- Holds 100 litres of vineyard spray on a driving robot; 50 a year.
- Datum: the cradle's top face, its centre line and its front lip's inner face, in mm.
- The rear lip is 725 aft. Both lips are 356 wide and 49 high, and take the surge through foam.
- M8 bolts come up through slots 67.5 aft, 70 to each side, and 517.5 aft, 165 to each side.
- The cradle is open from 364 to 675 aft, 282 wide, with 50 free below for the tank itself and more for its fittings.
- Hoses leave below, 80 to each side, toward valves at the tail. A return and a level sensor also enter from below. All four use weld-on bosses for 30 holes.
- A 30 mast stands 297.5 aft, on a 72 foot, and rises through the tank. What it carries starts 351 up.
- Width limit 600. The filler neck needs an 84 opening.
- It must drain from its lowest point on level ground, and little should gather at the front on a downhill run. Sun and chemicals.

Spray chemicals and fifty a year point to rotationally moulded HDPE, with an even 5 mm wall and no steel mould.

The body is widest, 566 mm, at a waist 107 mm up, and tapers from there both ways so that the mould opens. A hump on top, 476 mm wide at its foot and 416 mm at its top, brings the room inside to about 108 litres, of which about 105 lie below the filler's brim. That is the 100 litres, and the 5% of air that a driving sprayer needs above them. A hump 160 mm narrower would leave about 98 litres to the brim, 2 short even without the air. The hump's rear is steep and ends some 600 mm aft, because at this width a longer one would run into the body's slanted rear corners. Its sloping front carries the filler.

A well lets the mast through, with 6 mm round it at the narrowest, and ties top to floor against bulging. It flares toward both ends, again for release.

Toward the rear, the floor drops 45 mm into a sump through the cradle's opening, and all four ports are drilled in its bottom. Two ramps, 45 mm high, stiffen the floor ahead of it and take up some of the room where the last litres would gather on a downhill run.

The bolts enter blind brass inserts moulded into the floor, so they pierce nothing. The cradle's slots let the plastic grow.

The model, in CadQuery:

```python
"""Tank. The cradle's top face lies at z = 353, and its front lip's inner face at y = 2.5; y runs aft."""

from math import cos, radians, sin, tan
import cadquery as cq

UP = (0, 0, 1)
DOWN = (0, 0, -1)
AFT = (0, 1, 0)
RIGHT = (1, 0, 0)
SIDES = (1, -1)  # right, left
DECK_Z = 350
DECK_T = 3
DECK_TOP = DECK_Z + DECK_T
SHELL_R = 8
INSERT_D, INSERT_L, INSERT_NOSE = 14, 14, 4
TANK_FRONT, TANK_TAIL, TANK_WAIST_Z, TANK_WALL, TANK_R = 4, 726, 460, 5, 14
TANK_X, LEDGE_X, LEDGE_Z, LEDGE_CROWN = 283, 276, 580, 9000
HUMP_FOOT_X, HUMP_X, HUMP_TOP, HUMP_BROW, HUMP_BLEND = 238, 208, 691, (12, 648), 25  # its width makes room for 100 litres and 5% of air below the brim
HUMP_SLOPE = 15
FILLER_UP = 84
FILLER_D = 84
MAST_Y = 300
SUMP_Z, SUMP_XS, SUMP_MOUTH, SUMP_FOOT = 308, (135, 115), (372, 672), (532, 648)  # half widths, and from y to y, at the floor and at the sump's foot
RAMP_X, RAMP_W, RAMP_YS, RAMP_H = 150, 110, (40, 345), 45  # two ramps stiffen the floor, and take up some of the room at the front where the last litres gather on a downhill run
TANK_FEET = [(s * x, y) for x, y in ((70, 70), (165, 520)) for s in SIDES]
OUTLET, DRAIN, RETURN, LEVEL = (-80, 612), (80, 612), (-15, 570), (40, 565)
TANK_PORTS = (OUTLET, DRAIN, RETURN, LEVEL)
PORT_D = 30


def polar(r, angle):
    return r * cos(radians(angle)), r * sin(radians(angle))


def turned(points):
    """A profile of (r, z) corners, revolved about z."""
    return cq.Workplane("XZ").polyline(points).close().revolve(360, (0, 0, 0), (0, 1, 0))


def facet(a, b, c):
    """The plane through three corners that run anticlockwise, seen from outside."""
    a, b, c = cq.Vector(*a), cq.Vector(*b), cq.Vector(*c)
    return cq.Plane(a, xDir=b - a, normal=(b - a).cross(c - a))


def span(a, b):
    """The facet that runs level across the robot, through two points (y, z); from a to b is up the front and back over the top."""
    return facet((0, *a), (1, *a), (0, *b))


def flank(a, b):
    """The facet that runs along the robot, through two points (x, z); from a to b is up the right side."""
    return facet((a[0], 0, a[1]), (a[0], 1, a[1]), (b[0], 0, b[1]))


def hull(facets, inset, radius):
    """A convex body, alike on both sides of x = 0, with rounded edges. A facet paired with a radius is crowned along its plane's own x."""
    body = cq.Workplane("XY").box(3000, 3000, 3000)
    for plane in (f for f in facets if isinstance(f, cq.Plane)):
        at, way = plane.origin, plane.zDir
        for side in SIDES if abs(way.x) > 1e-6 else (1,):
            face = cq.Plane((side * at.x, at.y, at.z), normal=(side * way.x, way.y, way.z))
            body = body.cut(cq.Workplane(face).workplane(offset=-radius).rect(8000, 8000).extrude(4000))
    for plane, crown in (f for f in facets if isinstance(f, tuple)):
        across = cq.Plane(plane.origin - plane.zDir * crown, xDir=plane.zDir * -1, normal=plane.yDir)
        body = body.intersect(cq.Workplane(across).workplane(offset=-1500).circle(crown - radius).extrude(3000))
    # the outer skin of the shell, filled
    skins = body.solids().shell(radius - inset).shells().vals()
    return cq.Workplane(obj=cq.Solid.makeSolid(max(skins, key=lambda skin: skin.Area())))


def meeting_edges(body, a, b):
    """The edges of a united body along which its two parts meet, from front to back."""
    def meets(edge):
        middle = cq.Vertex.makeVertex(*edge.positionAt(0.5).toTuple())
        return all(shape.val().distance(middle) < 0.01 for shape in (a, b))

    def order(edge):
        middle = edge.positionAt(0.5)
        return round(middle.y, 3), middle.x

    return sorted((edge for edge in body.edges().vals() if meets(edge)), key=order)


def insert_pocket(inset, d=INSERT_D):
    """The pin that forms an insert's pocket, and with an inset the wall that grows round it."""
    r = d / 2 + inset
    pin = cq.Workplane("XY", origin=(0, 0, -1)).circle(r).extrude(INSERT_L + 1 + inset)
    pin = pin.faces(">Z").edges().fillet(INSERT_NOSE + inset)
    if inset:
        pin = pin.union(cq.Workplane(obj=cq.Solid.makeCone(r + 2, r - 1, 3, cq.Vector(0, 0, inset - 1))))  # the melt fills the corner at its foot
    return pin


FILLER = cq.Plane(cq.Vector(0, *HUMP_BROW) + cq.Vector(0, *polar(FILLER_UP, HUMP_SLOPE)), xDir=RIGHT, normal=(0, *polar(1, 90 + HUMP_SLOPE)))


def mast_well(inset):
    """The well that the mast stands in, and the low collar round its mouth. It ties the tank's top to its floor."""
    wall = [(58, DECK_TOP - 10), (44, DECK_TOP + 6), (21, TANK_WAIST_Z), (26, HUMP_TOP - 2), (44, HUMP_TOP + 20)]
    well = turned([(0, wall[0][1]), *((r + inset * grow, z) for (r, z), grow in zip(wall, (1.33, 1.1, 1, 1.08, 1.3))), (0, wall[-1][1])])
    collar = turned([(0, HUMP_TOP - 12), (100 - 2.2 * inset, HUMP_TOP - 12), (56 - 0.23 * inset, HUMP_TOP + 9 - inset), (0, HUMP_TOP + 9 - inset)])
    return [shape.translate((0, MAST_Y, 0)) for shape in (well, collar)]


def tank_form(inset):
    crest_y = HUMP_BROW[0] + (HUMP_TOP - HUMP_BROW[1]) / tan(radians(HUMP_SLOPE))
    waist, ledge = (TANK_X, TANK_WAIST_Z), (LEDGE_X, LEDGE_Z)
    tub = [cq.Plane((0, 0, DECK_TOP), normal=DOWN), flank((TANK_X - 14, DECK_TOP), waist), flank(waist, ledge),
           (cq.Plane((0, (TANK_FRONT + TANK_TAIL) / 2, LEDGE_Z + 8), xDir=AFT, normal=UP), LEDGE_CROWN),
           span((TANK_FRONT + 4, DECK_TOP), (TANK_FRONT, TANK_WAIST_Z)), span((TANK_FRONT, TANK_WAIST_Z), (TANK_FRONT + 4, LEDGE_Z)),
           span((TANK_TAIL - 35, LEDGE_Z), (TANK_TAIL, TANK_WAIST_Z)), span((TANK_TAIL, TANK_WAIST_Z), (TANK_TAIL - 4, DECK_TOP)),
           facet((TANK_X, TANK_TAIL - 70, TANK_WAIST_Z), (TANK_X - 45, TANK_TAIL, TANK_WAIST_Z), (LEDGE_X, TANK_TAIL - 130, LEDGE_Z))]
    base = cq.Plane((0, 0, LEDGE_Z - 60), normal=DOWN)
    front = span((HUMP_BROW[0] - 2, LEDGE_Z), HUMP_BROW)
    hump = [base, front, FILLER, cq.Plane((0, 0, HUMP_TOP), normal=UP), flank((HUMP_FOOT_X, LEDGE_Z), (HUMP_X, HUMP_TOP)), span((540, HUMP_TOP), (600, LEDGE_Z)),  # steep, to end ahead of the tub's slanted rear corners
            facet((HUMP_X - 62, *HUMP_BROW), (HUMP_X + 20, HUMP_BROW[0] + 14, HUMP_BROW[1] - 14), (HUMP_X, crest_y, HUMP_TOP))]
    ramp_foot, ramp_top = (RAMP_YS[0], DECK_TOP), (RAMP_YS[0] + 15, DECK_TOP + RAMP_H)
    ramp = [cq.Plane((0, 0, DECK_TOP - 30), normal=DOWN), flank((RAMP_W / 2, DECK_TOP), (RAMP_W / 2 - 8, DECK_TOP + RAMP_H)), span(ramp_foot, ramp_top), span(ramp_top, (RAMP_YS[1], DECK_TOP))]
    sump = [cq.Plane((0, 0, SUMP_Z), normal=DOWN), cq.Plane((0, 0, DECK_TOP + 40), normal=UP), flank((SUMP_XS[1], SUMP_Z), (SUMP_XS[0], DECK_TOP)),
            span((SUMP_FOOT[0], SUMP_Z), (SUMP_MOUTH[0], DECK_TOP)), span((SUMP_MOUTH[1], DECK_TOP), (SUMP_FOOT[1], SUMP_Z))]
    well, collar = mast_well(inset)

    lower, upper = hull(tub, inset, TANK_R), hull(hump, inset, TANK_R)
    form = lower.union(upper)
    form = form.newObject(meeting_edges(form, lower, upper)).fillet(HUMP_BLEND + inset)

    ramp_body = hull(ramp, -inset, SHELL_R)
    for s in SIDES:
        form = form.cut(ramp_body.translate((s * RAMP_X, 0, 0)))
    floor = form.faces("<Z").val()
    mouths = [edge for mouth in floor.innerWires() for edge in mouth.Edges()]
    mouths.sort(key=lambda edge: (-round(edge.Length(), 3), edge.Center().x))
    form = form.newObject(mouths).fillet(SHELL_R - inset)

    form = form.union(hull(sump, inset, TANK_R))
    pocket = insert_pocket(inset)
    for x, y in TANK_FEET:
        form = form.cut(pocket.translate((x, y, DECK_TOP)))
    return form.union(collar).cut(well)


ports = cq.Workplane("XY", origin=(0, 0, SUMP_Z - 0.5)).pushPoints(TANK_PORTS).circle(PORT_D / 2).extrude(TANK_WALL + 1.5)
filler = cq.Workplane(FILLER).workplane(offset=-TANK_WALL - 1).circle(FILLER_D / 2).extrude(TANK_WALL + 1.5)

result = tank_form(0).cut(tank_form(TANK_WALL)).cut(ports).cut(filler)
```
